This is the fixed ring of a ceiling spotlight: it covers an 80 mm hole in boards of 9 to 20 mm with a visible flange of at most 95 mm, and carries a cone that turns in it by hand. Heights count up from the flange's room face: the cone has a lip 68.2 mm across up to 1 mm, a neck of 60.8 mm with an O-ring (1.5 mm cord in a 58.2 mm groove) at 8.5 mm, and hangs by a wire ring of 62 mm outside diameter whose underside lies at 20.5 mm; its stop tooth, 8 degrees wide, reaches from 31 to 33.8 mm radius and up to 2.8 mm. Two opposite spring clips, 17.4 mm wide, stand at 5 mm with their flat backs 69 mm apart, each held by an M2.5 x 4 screw through 0.6 mm steel at 16.5 mm, and each hinge may be pressed inward with 40 N; 20,000 a year, dry rooms, white.

The shape is a ring with a recess, a bearing, a flange and two clip seats, so at 20,000 a year I die-cast it in A380 and machine only what must fit.

- **Flange:** 85 mm across and 1.8 mm thick. Behind it a foot slopes out to 78 mm and centres the trim within 1 mm, so the flange always covers the hole's edge by 1.5 mm.
- **Bore:** cast undersize and bored to 61 mm. The neck gets 0.1 mm a side, and the O-ring is squeezed from 1.5 to 1.4 mm. Its top at 20.5 mm carries the wire ring.
- **Recess:** 69 mm, 0.4 mm clear of the lip all round. A tooth in it catches the cone's tooth.
- **Clip seats:** flats 0.4 mm deep in the skirt keep the clips from rocking, and the step under them keeps them from turning. The wall there is 3.7 mm; the screws enter 3.4 mm and stay out of the bore.

The skirt has 1.5 degrees of draft. Powder coating is masked at bore and threads.

CAD program (CadQuery, mm):

```python
"""Trim."""

from math import radians, tan
import cadquery as cq

DRAFT = 1.5
SLOPE = tan(radians(DRAFT))
FLANGE_D, FLANGE_T = 85, 1.8
SKIRT_D, SKIRT_H, RIM_T = 70, 25, 1.6
RECESS_D, RECESS_H = 69, 3.2
FOOT_D, FOOT_H = 73, 5  # the brackets stand on this step
CEILING_HOLE, FOOT_PLAY = 80, 2  # the foot slopes out to the flange and centres the trim in the hole
BORE, BORE_WAIST, BORE_TOP = 61, 13.5, 20.5
FLAT_DEPTH, CLIP_SCREW_Z = 0.4, 16.5
TOOTH_ARC, TOOTH_H = 8, 1.8  # swivel stop on trim and cone
SCREW_D = 2.5
BRACKET_W = 17.4


def corners(*points):
    """Selects the sketch's corners nearest to these points."""
    selector = cq.selectors.NearestToPointSelector((*points[0], 0))
    for point in points[1:]:
        selector = selector + cq.selectors.NearestToPointSelector((*point, 0))
    return selector


def skirt_r(z):
    return SKIRT_D / 2 - (z - FLANGE_T) * SLOPE


def on_flat(z):
    """A plane on the skirt's flat at that height, its normal pointing out."""
    return cq.Plane(origin=(skirt_r(z) - FLAT_DEPTH, 0, z), xDir=(0, 1, 0), normal=(1, 0, SLOPE))


def trim_casting():
    flange, foot, toe = FLANGE_D / 2, FOOT_D / 2, (CEILING_HOLE - FOOT_PLAY) / 2
    recess, bore, top = RECESS_D / 2, BORE / 2, skirt_r(SKIRT_H)
    section = (
        cq.Sketch()
        .polygon([
            (recess, 0), (flange, 0), (flange, FLANGE_T), (toe, FLANGE_T), (foot, FOOT_H),
            (skirt_r(FOOT_H), FOOT_H), (top, SKIRT_H), (top - RIM_T, SKIRT_H), (top - RIM_T - 0.3, BORE_TOP),
            (bore - 0.3, BORE_TOP), (bore - 0.75, BORE_WAIST), (bore - 0.3, FOOT_H + 1.8), (bore + 1, FOOT_H),
            (recess - 2, RECESS_H), (recess - 0.2, RECESS_H), (recess, 0),
        ])
        .vertices(corners((flange, 0), (flange, FLANGE_T), (top, SKIRT_H)))
        .fillet(0.4)
        .reset()
        .vertices(corners((toe, FLANGE_T), (skirt_r(FOOT_H), FOOT_H), (top - RIM_T, BORE_TOP), (recess, RECESS_H)))
        .fillet(0.6)
        .reset()
    )
    body = cq.Workplane("XZ").placeSketch(section).revolve(360, (0, 0, 0), (0, 1, 0))
    flat_x = skirt_r(FOOT_H) - FLAT_DEPTH + 2
    flats = (  # flats for the brackets
        cq.Workplane("XY", origin=(0, 0, FOOT_H))
        .pushPoints([(flat_x, 0), (-flat_x, 0)])
        .rect(4, BRACKET_W)
        .extrude(SKIRT_H, taper=-DRAFT)
    )
    tooth = (  # stop tooth
        cq.Workplane("XZ")
        .moveTo(recess - 2, RECESS_H - TOOTH_H)
        .rect(2.5, TOOTH_H + 0.5, centered=False)
        .revolve(TOOTH_ARC, (0, 0, 0), (0, 1, 0))
        .rotate((0, 0, 0), (0, 0, 1), 90 - TOOTH_ARC / 2)
    )
    return body.cut(flats).union(tooth)


screw_hole = cq.Workplane(on_flat(CLIP_SCREW_Z)).circle(SCREW_D / 2).extrude(-5)

trim = trim_casting().cut(cq.Workplane("XY").circle(BORE / 2).extrude(SKIRT_H))
for side in (0, 180):
    trim = trim.cut(screw_hole.rotate((0, 0, 0), (0, 0, 1), side))

result = trim
```
